One such plate at each end of an underwater vehicle joins hull, tubes and thrusters. Datum: hull axis; x sideways, z up, in mm.
- Centre a hull neck 111 across; the inner face stops its 114 shoulder.
- Pass 30 mm tubes at (±169.5, ±137.5) and (±85, 0). The corner tubes' end pieces have M5 bolts at (±163.9, ±158.3) and (±175.1, ±116.7).
- Clear four ducts 96 across on cube diagonals, lips centred at (±100, ±96), 7.5 inside, facing out, toward x = 0 and away from z = 0.
- Hold four thruster mounts by 5.95 mm sleeves at (±69.3, ±28.7) and (±28.7, ±69.3). Each mount brings 51 N and 3.5 N m.
- Take 7.95 mm sleeves at (0, ±75), their 14.8 × 1.5 flanges flush inside.
- Pass four 6 mm cables with 22 × 15 plugs each side, near (±113, 0).
- Offer fixing points for added equipment.
- Add no weight in water. Stay within 450 × 370.
- 40 a year, fresh and salt water.

The plate must not sink, which points to HDPE at 0.95 g/cm³. It doesn't corrode, and it mills quickly from sheet, so all walls stand square to the face.

The ducts decide the outline. Between them an octagon is left round the hull, with an arm to an eye of 26.5 radius round each corner tube. The rim outside the 111.4 hull seat is about 34 wide, but the inner tubes' holes leave only 19 of it before the windows. If that took all of one mount's 3.5 N m, at 20 thick it would see 3,500/(19 × 20²/6) = 2.8 MPa. At 12 thick it would be 7.7 MPa, too much for a plastic that creeps.

Tube holes are 30.3, and they and the hull seat have 0.5 chamfers to lead the pieces in. Sleeve holes are 6 and 8, the latter with 15 × 1.5 seats in the inner face. Side windows 32 high at their inner end pass the plugs. Rows of 3 mm holes, slots and 8 mm holes are free for equipment.

CAD program (FreeCAD, mm):

```python
"""End plate, drawn lying flat on its inner face, z = 0, with its outer face at z = 20. The origin is on the hull's axis.
The brief's z, up, which the sizes below also call z, is y in the solid."""

import math
import FreeCAD as App
import Part
from FreeCAD import Vector

PLATE_T = 20
CORNER_X, CORNER_Z, EYE_R = 169.5, 137.5, 26.5           # corner tubes and the eyes round them
SHOULDER = (35.5, 91, 20)                          # top corner of the octagon round the hull: x, z, radius
BAY = [(97.5, 31, 12), (123, 30.5, 30), (156, 42, 20), (166.5, 69, 16)]      # edge of a thruster's bay: x, z, radius
FLANK = [(192, 64, 14), (182, 39, 16), (193, 23, 14)]
WINDOW = [(105.5, 16, 10), (179.5, 29, 14)]
ARM_WINDOW = [(183.5, 70, 4), (187.5, 109, 4), (162, 103.5, 4)]
SLOT_AT, SLOT_STEP, SLOT_L, SLOT_W, SLOTS = (170.5, 43.5), (2.8, 7), 9.5, 3.2, 4
ROW_X, ROW_PITCH, ROW_D, ROW_HOLES = 187, 6, 3, 7
LASH_AT, LASH_D, SPARE_D = (177, 31), 8, 5
HOLE_R, EAR_ANGLE = 75, 22.5                       # hole circle round the hull, and its step
EAR = (HOLE_R * math.cos(math.radians(EAR_ANGLE)), HOLE_R * math.sin(math.radians(EAR_ANGLE)))
CLEAR = {2: 2.4, 2.5: 2.9, 3: 3.4, 4: 4.5, 5: 5.5}
TUBE_D = 30
INNER_X = 85
TUBE_SEAT = TUBE_D + 0.3
SEAT_EDGE = 0.5
BOLT_R = 21.5
BOLT_TILT = 15
SLEEVES = {4: (5.95, 4.2, 8.5, 1), 5: (7.95, 5.2, 14.8, 1.5)}
SLEEVE_DRILLED = {4: 6, 5: 8}
SLEEVE_SEAT = 15
SUNK_T = SLEEVES[5][3]
HULL_SEAT = 111.4


def polar(r, degrees):
    return r * math.cos(math.radians(degrees)), r * math.sin(math.radians(degrees))


def grid(w, l):
    return [(a * w / 2, b * l / 2) for a in (-1, 1) for b in (-1, 1)]


def corner_arc(a, p, b, r):
    """Start, middle and end of the arc of radius r that rounds the corner at p."""
    u, v = (a - p).normalize(), (b - p).normalize()
    half = math.acos(max(-1, min(1, u.dot(v)))) / 2
    return p + u * (r / math.tan(half)), p + (u + v).normalize() * (r / math.sin(half) - r), p + v * (r / math.tan(half))


def rounded(corners):
    """A face through corners (x, y, radius)."""
    points = [Vector(x, y, 0) for x, y, _ in corners]
    arcs = [corner_arc(points[k - 1], p, points[(k + 1) % len(points)], c[2]) for k, (p, c) in enumerate(zip(points, corners))]
    edges = []
    for before, arc in zip(arcs[-1:] + arcs, arcs):
        if (arc[0] - before[2]).Length > 1e-6:
            edges.append(Part.LineSegment(before[2], arc[0]).toShape())
        edges.append(Part.Arc(*arc).toShape())
    return Part.Face(Part.Wire(edges))


def eye_corner(x, z, side):
    """Where the tangent from (x, z) to the eye meets the eye's top line."""
    dx, dz = CORNER_X - x, CORNER_Z - z
    way = math.atan2(dz, dx) + side * math.asin(EYE_R / math.hypot(dx, dz))
    return x + (CORNER_Z + EYE_R - z) / math.tan(way), CORNER_Z + EYE_R, EYE_R


def plate_outline():
    quarter = [SHOULDER, *BAY, eye_corner(*BAY[-1][:2], 1), eye_corner(*FLANK[0][:2], -1), *FLANK]
    half = quarter + [(x, -z, r) for x, z, r in quarter[::-1]]
    return rounded(half + [(-x, z, r) for x, z, r in half[::-1]])


def plate_windows():
    side = WINDOW + [(x, -z, r) for x, z, r in WINDOW[::-1]]
    return [rounded([(a * x, z, r) for x, z, r in side]) for a in (-1, 1)] + [rounded([(a * x, b * z, r) for x, z, r in ARM_WINDOW]) for a, b in grid(2, 2)]


def slot(x, y):
    """A face of a slot along x, centred on (x, y)."""
    c, r = (SLOT_L - SLOT_W) / 2, SLOT_W / 2
    a, b = Vector(x - c, y - r, 0), Vector(x + c, y - r, 0)
    d, e = Vector(x + c, y + r, 0), Vector(x - c, y + r, 0)
    edges = [Part.LineSegment(a, b), Part.Arc(b, Vector(x + c + r, y, 0), d),
             Part.LineSegment(d, e), Part.Arc(e, Vector(x - c - r, y, 0), a)]
    return Part.Face(Part.Wire([edge.toShape() for edge in edges]))


def quartered(places):
    return sorted({(round(a * x, 4) + 0, round(b * z, 4) + 0) for x, z in places for a, b in grid(2, 2)})


BOLT = polar(BOLT_R, 90 + BOLT_TILT)
CORNER_BOLTS = quartered([(CORNER_X + s * BOLT[0], CORNER_Z + s * BOLT[1]) for s in (-1, 1)])
TUBES = quartered([(CORNER_X, CORNER_Z), (INNER_X, 0)])
PLATE_SLOTS = quartered([(SLOT_AT[0] + k * SLOT_STEP[0], SLOT_AT[1] + k * SLOT_STEP[1]) for k in range(SLOTS)])
RETAINER_BOLTS = quartered([(0, HOLE_R)])
PLATE_HOLES = {ROW_D: quartered([(ROW_X, k * ROW_PITCH) for k in range(ROW_HOLES // 2 + 1)]), SLEEVE_DRILLED[4]: quartered([EAR, EAR[::-1]]),
               SPARE_D: quartered([polar(HOLE_R, 2 * EAR_ANGLE)]), CLEAR[5]: CORNER_BOLTS, LASH_D: quartered([LASH_AT])}
PLATE_HOLES.setdefault(SLEEVE_DRILLED[5], []).extend(RETAINER_BOLTS)


def make_end_plate():
    up = Vector(0, 0, PLATE_T)
    plate = plate_outline().extrude(up).removeSplitter()
    cuts = [window.extrude(up) for window in plate_windows()]
    cuts.append(Part.makeCylinder(HULL_SEAT / 2, PLATE_T))
    cuts += [Part.makeCylinder(TUBE_SEAT / 2, PLATE_T, Vector(x, y, 0)) for x, y in TUBES]
    cuts += [slot(x, y).extrude(up) for x, y in PLATE_SLOTS]
    for d, places in PLATE_HOLES.items():
        cuts += [Part.makeCylinder(d / 2, PLATE_T, Vector(x, y, 0)) for x, y in places]
    plate = plate.cut(cuts)
    seats = [e for e in plate.Edges if isinstance(e.Curve, Part.Circle) and len(e.Vertexes) == 1 and e.Curve.Radius > TUBE_D / 2]
    plate = plate.makeChamfer(SEAT_EDGE, seats)
    return plate.cut([Part.makeCylinder(SLEEVE_SEAT / 2, SUNK_T, Vector(x, y, 0)) for x, y in RETAINER_BOLTS])


result = make_end_plate()
Part.show(result)
```
